- One of two upright plates in the yoke of a camera mount. It holds the tilt servo, whose output must line up with a bearing in the opposite plate.
- Datum: the tilt axis; x to the rear, y up.
- Servo: case 40.6 x 19.8 mm, passing through the plate, centred at (-7.4, -7.4), its long side at 45° down to the front. Its lugs, 54 mm over all, lie on the inner face; holes on 48 x 10 mm; a rib on them, 50 x 1.6 mm, stands 2.5 mm high.
- Floor plate: two tabs, 12.7 x 6.35 mm, centred at (±15.875, -36.2); a screw hole in its edge at x = 0.
- Spacer to the other plate, tapped 6-32, at (-9, 12).
- A platform swings over it: underside 22.9 mm above the axis, 52.5 mm wide, 60° forward and 75° back.
- A key must pass 42.3 mm below the axis, under the opposite plate, which shares this one's outline.
- Servo torque 1.19 N m. Build rate: 1,000 a year.

The servo's place matters most, so the window does the locating. It is 40.9 x 20.1 mm, 0.15 mm clear on each side, and routed in the same clamping as the floor slots. The sheet is 6.35 mm ABS.

A slot, 51 x 3.2 mm, across the window takes the ribs, so the lugs lie flat. Four 2.1 mm pilots take 2.6 mm thread-forming screws, which hold the servo's torque. The window's inner edge is chamfered to lead the case in.

The outline follows the servo. A nose at 45° leaves 2.8 mm beside the window, and the platform meets it only at about 64°. The crown, R19.3, stays 3.6 mm under the platform. The foot ends 42.05 mm below the axis, so that the same foot on the opposite plate stays over the key.

The slots are 0.1 mm larger than the tabs, with drilled corner reliefs. A triangular opening takes out weight and leaves a rear strut 5.7 mm wide.

CAD program (FreeCAD, mm):

```python
"""Servo plate."""

import math
import FreeCAD as App
import Part
from FreeCAD import Vector

PLATE = 6.35
TAB_W = 12.7
TAB_PLAY = 0.1  # the tabs go in by hand and carry the torque; the slots are routed to the measured sheet
WEB = 2.7  # from a tab to the edge of the plate that it passes
INNER_R = 1.1  # what the router's cutter leaves in inside corners
RELIEF_D, RELIEF_AT = 1.4, 0.45  # a drilled relief, so far from both walls, clears each corner of a tab joint
LEAD_IN = 0.3  # chamfer on the window's inner edge
NO4_CLEAR = 3.0
NO6_CLEAR = 3.7
SERVO_PILOT = 2.1
SERVO_L = 40.6
SERVO_W = 19.8
SERVO_MID = -10.5  # the case's centre, along the servo from its output
LUG_PITCH = (48, 10)
FLOOR_DROP = 33  # tilt axis to the floor plate's top
FLOOR_TAB_X = 15.875
FOOT_X = FLOOR_TAB_X + TAB_W / 2 + WEB
FOOT_Y = -(FLOOR_DROP + PLATE + WEB)
SLOPE = 45  # of the tilt servo, the nose and the rear strut
CROWN_R, NOSE_L, NOSE_HALF, CORNER_R = 19.3, 38.6, 12.9, 3.2
STRUT_OUT, STRUT_W = 5.8, 5.7  # rear strut: outer edge from the axis, width
BRACE_Y, BRACE_SIDE = -30, 15.7  # triangular window: its sill, and its side along the servo
WINDOW_PLAY = 0.3  # the window passes a standard servo's moulded case and sets it on the bearing's axis; the four lug screws take its torque
NOTCH_W, NOTCH_L = 3.2, 51
SPACER_AT = (-9, 12)


def turned(x, y, angle=SLOPE):
    """A point turned about the origin; by SLOPE, from the tilt servo's frame into a side plate's."""
    c, s = math.cos(math.radians(angle)), math.sin(math.radians(angle))
    return (x * c - y * s, x * s + y * c)


def mirrored(x, y):
    return [(i * x, j * y) for i in (-1, 1) for j in (-1, 1)]


def slot_reliefs(slots):
    corners = mirrored((TAB_W + TAB_PLAY) / 2 - RELIEF_AT, (PLATE + TAB_PLAY) / 2 - RELIEF_AT)
    return [(x + dx, y + dy) for x, y in slots for dx, dy in corners]


LUG_HOLES = [(SERVO_MID + i * LUG_PITCH[0] / 2, j * LUG_PITCH[1] / 2) for i in (-1, 1) for j in (-1, 1)]
TILT_LUG_HOLES = [turned(*p) for p in LUG_HOLES]
SIDE_SCREW_AT = (0, -FLOOR_DROP - PLATE / 2)
SIDE_SLOTS = [(i * FLOOR_TAB_X, SIDE_SCREW_AT[1]) for i in (-1, 1)]


def holes(points, d):
    """Cylinders for through holes."""
    return [Part.makeCylinder(d / 2, PLATE + 2, Vector(x, y, -1)) for x, y in points]


def rounded_prism(points, r):
    """A polygon with its corners rounded, as thick as the plate."""
    points = [Vector(x, y, 0) for x, y in points]
    corners = []
    for i, p in enumerate(points):
        u = (points[i - 1] - p).normalize()
        v = (points[(i + 1) % len(points)] - p).normalize()
        half = u.getAngle(v) / 2
        reach = r / math.tan(half)
        middle = p + (u + v).normalize() * (r / math.sin(half) - r)
        corners.append((p + u * reach, middle, p + v * reach))
    edges = []
    for i, (start, middle, end) in enumerate(corners):
        edges.append(Part.LineSegment(corners[i - 1][2], start).toShape())
        edges.append(Part.Arc(start, middle, end).toShape())
    return Part.Face(Part.Wire(edges)).extrude(Vector(0, 0, PLATE))


def servo_opening(length, width):
    """A rounded rectangle about the centre of the servo's case."""
    corners = [(-1, -1), (1, -1), (1, 1), (-1, 1)]
    return rounded_prism([turned(SERVO_MID + i * length / 2, j * width / 2) for i, j in corners], INNER_R)


def side_outline():
    """What both side plates share: foot, nose, crown, rear strut, two slots and the triangular window."""
    rise = 1 / math.sin(math.radians(SLOPE))
    nose = turned(-NOSE_L, NOSE_HALF)
    throat = (-FOOT_X, FOOT_X - NOSE_L * rise)
    heel = (FOOT_X, -FOOT_X - STRUT_OUT * rise)
    sill_ends = (BRACE_Y + BRACE_SIDE * rise, -BRACE_Y - (STRUT_OUT + STRUT_W) * rise)

    # the two corners next to the axis disappear in the crown
    outline = rounded_prism(
        [(-FOOT_X, FOOT_Y), (FOOT_X, FOOT_Y), heel, turned(-STRUT_OUT, 0), turned(0, NOSE_HALF), nose, throat],
        CORNER_R,
    )
    # the cylinder's seam is turned into the body of the plate
    crown = Part.makeCylinder(CROWN_R, PLATE).rotated(Vector(0, 0, 0), Vector(0, 0, 1), 180 + SLOPE)
    outline = outline.fuse(crown).removeSplitter()
    crown_ends = [
        e for e in outline.Edges
        if abs(e.CenterOfMass.z - PLATE / 2) < 0.01
        and abs(math.hypot(e.CenterOfMass.x, e.CenterOfMass.y) - CROWN_R) < 0.01
    ]
    outline = outline.makeFillet(INNER_R, crown_ends)

    brace = rounded_prism(
        [(sill_ends[0], BRACE_Y), (sill_ends[1], BRACE_Y), turned(-STRUT_OUT - STRUT_W, -BRACE_SIDE)],
        INNER_R,
    )
    outline = outline.cut(brace)
    slot_l, slot_w = TAB_W + TAB_PLAY, PLATE + TAB_PLAY
    for x, y in SIDE_SLOTS:
        outline = outline.cut(Part.makeBox(slot_l, slot_w, PLATE + 2, Vector(x - slot_l / 2, y - slot_w / 2, -1)))
    return outline


plate = side_outline()
plate = plate.cut(servo_opening(SERVO_L + WINDOW_PLAY, SERVO_W + WINDOW_PLAY))
plate = plate.cut(servo_opening(NOTCH_L, NOTCH_W))

# the top face's longest wire is the outline, the next one the servo's window
top = max(plate.Faces, key=lambda f: f.CenterOfMass.z)
window = sorted(top.Wires, key=lambda w: w.Length)[-2]
plate = plate.makeChamfer(LEAD_IN, window.Edges)

drilled = holes(slot_reliefs(SIDE_SLOTS), RELIEF_D)
drilled += holes(TILT_LUG_HOLES, SERVO_PILOT)
drilled += holes([SPACER_AT], NO6_CLEAR)
drilled += holes([SIDE_SCREW_AT], NO4_CLEAR)
for hole in drilled:
    plate = plate.cut(hole)

result = plate.removeSplitter()
Part.show(result)
```
